A driver board and a video transmitter ride in the dry body of a dredging robot on this carrier, which must lift out with both aboard; 60 are made a year. From the carrier's centre, it rests on two side ledges that begin 156 mm out and have M5 threads at (±168, ±38); the board (150 x 80 mm, centred at x = -20) stands on M3 spacers at (-90, ±35), (50, ±35), (-10, -8) and (-20, 35), and the transmitter (56 x 90 mm) is held by M4 screws at (110, ±38). It goes in from above through an opening 356 mm wide whose rear edge lies 55 mm behind the centre, and the load is under 1 kg plus the shaking of a tracked vehicle.

The opening sets the outline. At 352 x 104 mm the tray drops straight through, with 2 mm to spare on each side and 3 mm at the rear, and still covers the ledges' screws.

The load is small, so thickness follows from the threads. In 4.76 mm of 5052 aluminium an M3 spacer has nine turns and a short M4 screw more than five, so both are tapped directly into the sheet and need no nuts underneath. The plate weighs about 0.47 kg, and bare aluminium needs no paint in a dry body.

It stays flat: laser-cut with its holes, then tapped. The four 5.5 mm holes for the ledges' screws give M5 some play, which a welded body needs. Corners are rounded to 5 mm so that they don't catch wires on the way in.

CAD program (build123d, mm):

```python
"""Tray."""

from build123d import *

SHEET = 4.76
CLEAR = {3: 3.4, 4: 4.5, 5: 5.5, 6: 6.6, 8: 9, 10: 11, 16: 16.5}
RIGHT, LEFT = SIDES = (-1, 1)
TRAY = (352, 104)
TRAY_SCREWS = [(s * 168, t * 38) for s in SIDES for t in SIDES]
BOARD_X = -20
BOARD_SCREWS = [(s * 70, t * 35) for s in SIDES for t in SIDES] + [(10, -8), (0, 35)]
SENDER_X, SENDER_SCREWS = 110, [(0, -38), (0, 38)]


def discs(points, d, plane=Plane.XY):
    with BuildSketch(plane) as sketch:
        with Locations(*points):
            Circle(d / 2)
    return sketch.sketch


def pad(wide, high, radius=0, at=(0, 0), plane=Plane.XY):
    with BuildSketch(plane) as sketch:
        with Locations(at):
            RectangleRounded(wide, high, radius) if radius else Rectangle(wide, high)
    return sketch.sketch


def holes(points, d, plane=Plane.XY, depth=None):
    """Holes down from the plane, or right through both ways."""
    extrude(discs(points, d, plane), -depth if depth else 1000, both=not depth, mode=Mode.SUBTRACT)


with BuildPart() as part:
    extrude(pad(*TRAY, 5), SHEET)
    holes(TRAY_SCREWS, CLEAR[5])
    holes([(BOARD_X + x, y) for x, y in BOARD_SCREWS], 3)
    holes([(SENDER_X + x, y) for x, y in SENDER_SCREWS], 4)

result = part.part
```
